Where a robot's roof shutter disappears under its hood, rain must stay outside, because electronics lie below. Please design the seal for that gap.

Take the rear top edge of a 2 mm aluminium plate as the datum; the plate lies under the hood and runs across the robot. The hood's rim ends 12 mm behind that edge, with its underside 4 mm above the plate's top. The shutter's upper face passes 6 mm below the plate's top, and up to 6.6 mm below it when the slats lie on the floor of the guides' grooves. Two guides limit the width to 460 mm.

The shutter's anodised slats, with a joint every 16.5 mm, run 462 mm forward and back at 150 mm/s on every delivery. Drag should be small, as the motor has only 60 N for everything. The seal must stay flexible from −30 to +55 °C, in sun. One per robot, 800 a year.

The gap has the same section all the way across, so a strip cut from an extruded profile fills it. TPE stays soft in frost and needs no curing.

The strip holds itself on the plate. Two legs, 1.5 mm thick and 6 mm deep, grip the 2 mm edge, and adhesive secures them.

Above, a ledge reaches 13 mm back from the edge, just past the hood's rim. Its top lies 5 mm over the plate, 1 mm higher than the rim's underside, so that the rim bends it down and stays on it. A top at 4 mm would just touch the rim without any squeeze, and a rim that sits a few tenths of a millimetre high would let rain in.

Below, a thin lip slants down and rearward, toward the rain. Its tip lies 7.5 mm under the plate's top. Slats that lie on the floor of their grooves pass up to 6.6 mm under the plate's top, and a tip at 6.5 mm would miss them by 0.1 mm and let rain in. The slats bend the lip by 0.9 mm when they lie low and by 1.5 mm at their drawn height, which adds drag. The lip therefore gets its depth from its length, as a steeper one would be stiffer. It gives way easily as the shutter closes; on opening, the joints run against its slant, so the drag is to be tested.

The length is 459.6 mm, which leaves 0.2 mm to each guide.

The part in CadQuery (millimetres):

```python
"""Wiper. It closes the gap between the hood and the shutter.

The plate's rear top edge lies at y = -124, z = 649; +y is rearward, +z is up, and x = 0 is the robot's middle.
"""

import cadquery as cq

ROOF = 652
HOOD_RIM = ROOF + 1
SHEET = 2
BRIDGE_TOP = 649
BRIDGE_REAR = -124
OPENING = 230
SQUEEZE = 1  # the hood's rim bends the ledge down by this much

# Ledge and lip are drawn free, before the rim and the shutter bend them.
WIPER_SECTION = [
    (-6, -3.5),
    (1.5, -3.5),
    (6.8, -7.5),
    (8.5, -7.5),
    (3, -3),
    (3, 1.7 + SQUEEZE),
    (13, 1.7 + SQUEEZE),
    (13, HOOD_RIM - BRIDGE_TOP + SQUEEZE),
    (1.5, HOOD_RIM - BRIDGE_TOP + SQUEEZE),
    (1.5, 1.5),
    (-6, 1.5),
    (-6, 0),
    (0, 0),
    (0, -SHEET),
    (-6, -SHEET),
]

seal = (
    cq.Workplane("YZ", origin=(0.2 - OPENING, BRIDGE_REAR, BRIDGE_TOP))
    .polyline(WIPER_SECTION)
    .close()
    .extrude(2 * OPENING - 0.4)
)

result = seal
```
